A plug-in unit must go onto its busway in only one phase order, so a finger has to enter the busway ahead of the contacts, which stand up to 53 mm behind the box's back; the busway has keying room only to the left at its line end. With x from the middle, y back from the box's back and z up from its top wall, the finger is fixed on two 13 mm sleeves ending at z 31.2, with M4 threads at x −81 and −58, y 8.5, and it also supports the free end of an 8 mm rod that lies along x at y −11, z 20.5 and ends at x −53. The sleeves stand round threaded standoffs on a rail, whose top is at z 25 and whose upright has its front at y −2. A sliding hook comes as far left as x −26. During fitting the unit's weight, at most 98 N, may rest on the finger's tip; 2,000 a year, indoors.

Because the busway has room for it on one side only, a finger left of the middle blocks the unit when it is turned round. It reaches 98 mm behind the box, 45 mm ahead of the first contact, so a wrong attempt stops before anything live is touched. The end slopes, so that one corner enters first and guides the rest.

It is laser-cut from 3 mm S235, bent and zinc plated. The weight on the tip bends it most at its screws: 98 N × 90 mm = 8.8 Nm. Flat plate would see about 175 MPa there, net of the holes. An edge turned up to z 48 along the left side brings this down to about 40 MPa.

A second leg is bent down at x −49, in front of the rail. Its 8.3 mm hole carries the rod's free end, which saves a separate bracket. The M4 holes are countersunk.

The model, in FreeCAD:

```python
"""Aligning finger."""

import math

import FreeCAD as App
import Part
from FreeCAD import Vector

STRIP = 2
HEAVY = 3
M4_CLEAR = 4.5
RAIL_H = 25
PILLARS = [(-81, 8.5), (-58, 8.5)]
PILLAR_L = 8
SLEEVE = (13, 7.2, PILLAR_L - STRIP + 0.2)  # the finger is screwed down on sleeves round the standoffs
FINGER_Z = RAIL_H + SLEEVE[2]
ROD_Y = -11
LOWER_ROD_Z = 20.5
ROD_D = 8


def outline(*corners):
    """A polygon; a third number rounds that corner."""
    points = [Vector(c[0], c[1], 0) for c in corners]
    turns = []
    for i, corner in enumerate(corners):
        point = points[i]
        if len(corner) == 2:
            turns.append((point, None, point))
            continue
        radius = corner[2]
        back = (points[i - 1] - point).normalize()
        ahead = (points[(i + 1) % len(points)] - point).normalize()
        half = back.getAngle(ahead) / 2
        reach = radius / math.tan(half)
        middle = point + (back + ahead).normalize() * (radius / math.sin(half) - radius)
        turns.append((point + back * reach, middle, point + ahead * reach))

    edges = []
    last = turns[-1][2]
    for start, middle, end in turns:
        edges.append(Part.LineSegment(last, start).toShape())
        if middle is not None:
            edges.append(Part.Arc(start, middle, end).toShape())
        last = end
    return Part.Face(Part.Wire(edges))


def bent(y, length, *corners):
    """A bent sheet with this section in x and z, from y towards the front."""
    face = outline(*corners)
    face.rotate(Vector(0, 0, 0), Vector(1, 0, 0), 90)
    face.translate(Vector(0, y, 0))
    return face.extrude(Vector(0, -length, 0))


left, right, front, tip = -94, -49, -30, 85  # left and right are the middles of the upright sheets
top = FINGER_Z + HEAVY
half = HEAVY / 2

side = bent(
    tip, tip - front,
    (left - half, 48), (left - half, FINGER_Z, 2 * HEAVY), (-80, FINGER_Z),
    (-80, top), (left + half, top, HEAVY), (left + half, 48),
)
ends = [e for e in side.Edges if e.CenterOfMass.z > 48 - 0.01 and e.Length < HEAVY + 0.01]
side = side.makeFillet(1.5, ends)

bracket = bent(
    -3.5, -3.5 - front,
    (-80, FINGER_Z), (right - half, FINGER_Z, HEAVY), (right - half, 12),
    (right + half, 12), (right + half, top, 2 * HEAVY), (-80, top),
)

plate = outline(
    (-85, -10), (-57, -10), (-57, 0, 1), (-45, 0, 2), (-41, 32, 8), (-60, 48, 6),
    (-56, 76, 6), (-37, 86, 2), (-38, 94, 3), (-52, 98, 6), (-85, tip),
)
plate.translate(Vector(0, 0, FINGER_Z))
plate = plate.extrude(Vector(0, 0, HEAVY))

finger = side.multiFuse([bracket, plate]).removeSplitter()

finger = finger.cut(
    Part.makeCylinder((ROD_D + 0.3) / 2, HEAVY, Vector(right - half, ROD_Y, LOWER_ROD_Z), Vector(1, 0, 0))
)
for x, y in PILLARS:
    finger = finger.cut(Part.makeCylinder(M4_CLEAR / 2, HEAVY, Vector(x, y, FINGER_Z)))
    # 90 degree countersink
    finger = finger.cut(
        Part.makeCone(4.5, M4_CLEAR / 2, 4.5 - M4_CLEAR / 2, Vector(x, y, top), Vector(0, 0, -1))
    )

result = finger
Part.show(result)
```
